Please design the cross wall inside our crane's box girder. It keeps the box square and supports the top flange where a trolley wheel rolls over it with 17 kN, on a 40 mm square rail along the flange's middle.

Take the underside of the top flange as datum. The flange is 10 thick. The two webs are 6 thick, with inner faces 388 apart, and the bottom flange lies 1,180 down. Long weld seams run in the top corners. A 50 × 50 angle runs along each web, between 380 and 430 down, and must pass through unbroken. The bottom flange is in tension, and I want no weld across it. The girder is built upside down, from its top flange. We need 264 a year; the box is closed and dry.

The part has to fill the box's width, carry a wheel load and let two angles through. That is a flat profile, so I laser-cut it from 6 mm S235.

It is 388 wide and 1,150 high, which leaves 30 mm above the bottom flange and keeps cross welds off it. The top corners are cut back by 25 to clear the long seams.

Rail and flange spread the wheel over at least 60 mm of the top edge: 17,000/(60 × 6) = 47 MPa at most. The angle notches are 50 deep and 60 high. They start level with the angle's upper face and leave 10 free below it.

A central slot, 140 by 400, takes out 2.4 kg per plate. Its edge stays 74 mm from the notches.

CAD program (FreeCAD, mm):

```python
"""Diaphragm."""

import FreeCAD as App
import Part
from FreeCAD import Vector

GIRDER_BOX = 400
WEB_T = 6
GIRDER_ROOM = GIRDER_BOX - 2 * WEB_T
DIAPHRAGM_H = 1150
SNIPE = 25
WEB_ANGLE = 50
WEB_ANGLE_DOWN = 380
SIDES = (-1, 1)


def outline(*corners):
    """A polygon."""
    points = [Vector(x, y, 0) for x, y in corners]
    return Part.Face(Part.makePolygon(points + points[:1]))


def bulkhead(height):
    """Hangs from the top flange; the snipes clear the long seams."""
    w = GIRDER_ROOM / 2
    return outline((-w, -height), (w, -height), (w, -SNIPE), (w - SNIPE, 0), (SNIPE - w, 0), (-w, -SNIPE))


def upright_slot(x, y, length, width):
    """A slot along y, centred on x, y; the length is overall."""
    r = width / 2
    h = length / 2 - r
    return Part.Face(Part.Wire([
        Part.LineSegment(Vector(x + r, y - h, 0), Vector(x + r, y + h, 0)).toShape(),
        Part.Arc(Vector(x + r, y + h, 0), Vector(x, y + h + r, 0), Vector(x - r, y + h, 0)).toShape(),
        Part.LineSegment(Vector(x - r, y + h, 0), Vector(x - r, y - h, 0)).toShape(),
        Part.Arc(Vector(x - r, y - h, 0), Vector(x, y - h - r, 0), Vector(x + r, y - h, 0)).toShape(),
    ]))


height = DIAPHRAGM_H
t = WEB_T

plate = bulkhead(height).extrude(Vector(0, 0, t))
plate = plate.cut(upright_slot(0, -420, 400, 140).extrude(Vector(0, 0, t)))
for s in SIDES:
    corner = Vector(s * GIRDER_ROOM / 2 - WEB_ANGLE, -WEB_ANGLE_DOWN - (WEB_ANGLE + 10), 0)
    plate = plate.cut(Part.makeBox(2 * WEB_ANGLE, WEB_ANGLE + 10, t, corner))

result = plate.removeSplitter()
Part.show(result)
```
